A toy-sized robot car needs its two flanks: they give it the look of a car and guard the cells. Each stands upright with its inner face 31 mm from the car's middle. Take x forward from the rear axle and z up from the floor.

The floor plate (z = 33 to 36) reaches 2 mm past that face with tabs 10 long at x = -19 and 109. Angles under it offer tapped M2 holes at x = -21, 52 and 114.5, z = 28.2.

The rear tyre, 31 in diameter, passes through the flank's plane at x = 0, z = 15.5. The front tyre, the same size and 8.6 wide, swings 33 degrees each way about an upright axis at x = 89, 16.5 from the middle; its centre is 15.5 further out. The cell holder reaches z = 59 between x = 4.5 and 52.5. Stay 5 mm off the floor and below z = 80. We make 3,000 cars a year, and learners should see inside.

A flat profile does all of this, so the flank is 2 mm clear acrylic, laser-cut. Being flat, with no countersinks, one piece serves both sides.

The roof runs at z = 60, just over the cell holder, and falls as a windscreen from x = 53. A curved bonnet ends at x = 125. The sill is at z = 10, and at 16.5 behind the rear wheel.

The rear arch has a radius of 20, which leaves 4.5 round the tyre, and is open at the bottom. The front arch is larger, 23.5, because the tyre swings fore and aft as it steers.

Two slots of 10.2 x 3.2 sit on the floor's tabs with 0.2 of play and carry the weight. Three 2.2 holes take the M2 screws, which only hold the flank on. Outer corners are rounded, since children handle them.

The part in OpenSCAD (millimetres):

```openscad
// Side plate. The car's profile; its sketch y is the height above the floor.

$fn = 96;

TYRE_D = 31;
AXLE_Z = TYRE_D / 2;
WHEELBASE = 89;
PLATE_T = 3;
THIN_T = 2;
M2_CLEAR = 2.2;
DECK_Z = 33;
TAIL_X = -32;
NOSE_X = 125;
ROOF_Z = 60;
SILL_Z = 10;
TAIL_SILL_Z = 16.5;
SCREEN_TOP_X = 53;
SCREEN_FOOT = [70.5, 43.3];
BONNET_CROWN = [100, 41.8];
BONNET_END_Z = 34;
REAR_ARCH_R = 20;
FRONT_ARCH_R = 23.5;
FRONT_ARCH_Z = 12;
TABS_X = [-19, 109];  // the deck's tabs stand in slots of the side plates
TAB_L = 10;
TAB_PLAY = 0.2;
BRACKET_X = [-21, 52, 114.5];
BRACKET_HOLE = 4.8;

// corner radii
ROOF_R = 9;
SILL_R = 6;
NOSE_R = 5;
SCREEN_R = 3;
EDGE_R = 1;

eps = 0.01;

function arc(c, r, a0, a1, n = 32) =
    [for (i = [0:n]) let (a = a0 + (a1 - a0) * i / n) c + r * [cos(a), sin(a)]];

// centre of the circle through three points
function circumcentre(a, b, c) =
    let (u = b - a, v = c - a)
    a + [v.y * (u * u) - u.y * (v * v), u.x * (v * v) - v.x * (u * u)] / (2 * cross(u, v));

function direction(from, to) = atan2(to.y - from.y, to.x - from.x);

bonnet_c = circumcentre([NOSE_X, BONNET_END_Z], BONNET_CROWN, SCREEN_FOOT);
bonnet_r = norm(SCREEN_FOOT - bonnet_c);

// the nose's rounding touches the bonnet's arc from inside
nose_x = NOSE_X - NOSE_R;
nose_c = [nose_x, bonnet_c.y + sqrt(pow(bonnet_r - NOSE_R, 2) - pow(nose_x - bonnet_c.x, 2))];
nose_a = direction(bonnet_c, nose_c);

module body() {
    // round the inner corner at the foot of the screen
    offset(r = -SCREEN_R) offset(delta = SCREEN_R)
        polygon(concat(
            [[SCREEN_TOP_X, ROOF_Z]],
            arc([TAIL_X + ROOF_R, ROOF_Z - ROOF_R], ROOF_R, 90, 180),
            arc([TAIL_X + SILL_R, TAIL_SILL_Z + SILL_R], SILL_R, 180, 270),
            [[0, TAIL_SILL_Z], [0, SILL_Z]],
            arc([NOSE_X - SILL_R, SILL_Z + SILL_R], SILL_R, 270, 360),
            arc(nose_c, NOSE_R, 0, nose_a),
            arc(bonnet_c, bonnet_r, nose_a, direction(bonnet_c, SCREEN_FOOT), 64)
        ));
}

module arches() {
    translate([0, AXLE_Z]) circle(REAR_ARCH_R, $fn = 192);
    translate([-REAR_ARCH_R, 0]) square([2 * REAR_ARCH_R, AXLE_Z + eps]);
    translate([WHEELBASE + 0.5, FRONT_ARCH_Z]) circle(FRONT_ARCH_R, $fn = 192);
}

module profile() {
    difference() {
        // round the outer corners of the arches and the top of the screen
        offset(r = EDGE_R) offset(delta = -EDGE_R)
            difference() {
                body();
                arches();
            }
        for (x = BRACKET_X)
            translate([x, DECK_Z - BRACKET_HOLE]) circle(d = M2_CLEAR);
        for (x = TABS_X)
            translate([x, DECK_Z + PLATE_T / 2])
                square([TAB_L + TAB_PLAY, PLATE_T + TAB_PLAY], center = true);
    }
}

linear_extrude(THIN_T) profile();
```
